A robot's leg is raised by a ball screw running midway between two guide rods. This part joins the ball nut to the suspension spring below it and slides on the rods. The screw's axis is the datum.

- Rods: 20 mm, at ±90 mm. Bushes: 25 mm outside, 62 mm long with their 2 mm flange.
- Ball nut, from above: 28 mm body, four M5 screws on a 38 mm circle.
- Spring, from below: 46 mm outside, on the axis.
- Damper and travel sensor, from above: M10 studs, 15 mm long, at ±50 mm. Their 6 mm rods run down through the studs and on through this part.
- A frame post passes 19 mm from each rod's axis. With the leg raised, a flat frame plate also stands 18 mm outside each axis, square to the line through the rods.
- Peak force is 1,900 N. The spring takes 830 N; then rubber rings under the two sliding ends share the rest.
- Two a year, low mass.

Nut and spring share one axis, so in normal running the force goes straight through and hardly bends the part. Only when the spring bottoms do the ends get 535 N each, 90 mm out, which bends the middle with 48 N m.

I mill it from 6061 as a bar 18 mm wide and 30 mm deep, with a 54 mm round in the centre. The spring sits in a 48 mm cup 14 mm deep. The 16 mm floor above has the nut's 28 mm bore and its M5 threads. That bored section is the weakest, at about 36 MPa.

The bosses at the ends are 64 mm high, more than twice the bar's depth, to hold the full length of the bushes. At 34 mm across they have a 4.5 mm wall and pass the frame post by 2 mm and the frame plate by 1 mm, so they can't grow outward. The M10 threads go right through the bar, to let the damper's and sensor's rods pass. Both bush bores and the nut's bore are cut from the same side, which keeps them parallel.

The part in CadQuery (millimetres):

```python
"""Nut yoke."""

import cadquery as cq

LEAD = 0.5  # lead-in chamfer
ROD_Y = 90
YOKE_H, YOKE_WEB, YOKE_BOSS, YOKE_CUP = 64, 30, 34, 54
YOKE_GAP = ROD_Y - YOKE_BOSS / 2 - 1
BUSH_D = 25
DAMPER_Y = 50
SPRING_D = 46
SPRING_FLOOR = 16
NUT_D = 28
BOTH = (-1, 1)

yoke = (
    cq.Workplane("XY")
    .rect(18, 2 * ROD_Y)
    .extrude(YOKE_H)
    .pushPoints([(0, 0)])
    .circle(YOKE_CUP / 2)
    .extrude(YOKE_H)
    .pushPoints([(0, s * ROD_Y) for s in BOTH])
    .circle(YOKE_BOSS / 2)
    .extrude(YOKE_H)
)
yoke = yoke.edges("|Z").filter(lambda e: abs(abs(e.Center().x) - 9) < 1e-4).fillet(5.5)

yoke = yoke.cut(
    cq.Workplane("XY").box(
        2 * YOKE_CUP, 2 * YOKE_GAP, YOKE_H - YOKE_WEB, centered=(True, True, False)
    )
)
yoke = yoke.cut(
    cq.Workplane("XY", origin=(0, 0, YOKE_H - YOKE_WEB))
    .circle((SPRING_D + 2) / 2)
    .extrude(YOKE_WEB - SPRING_FLOOR)
)

yoke = (
    yoke.faces(">Z")
    .workplane(origin=(0, 0, YOKE_H))
    .pushPoints([(0, s * ROD_Y) for s in BOTH])
    .cskHole(BUSH_D, BUSH_D + 2 * LEAD, 90)
    .pushPoints([(0, 0)])
    .cskHole(NUT_D, NUT_D + 2 * LEAD, 90)  # ball nut to DIN 69051
    .polarArray(38 / 2, 45, 360, 4)
    .hole(5)
    .pushPoints([(0, s * DAMPER_Y) for s in BOTH])
    .hole(10)
)

result = yoke
```
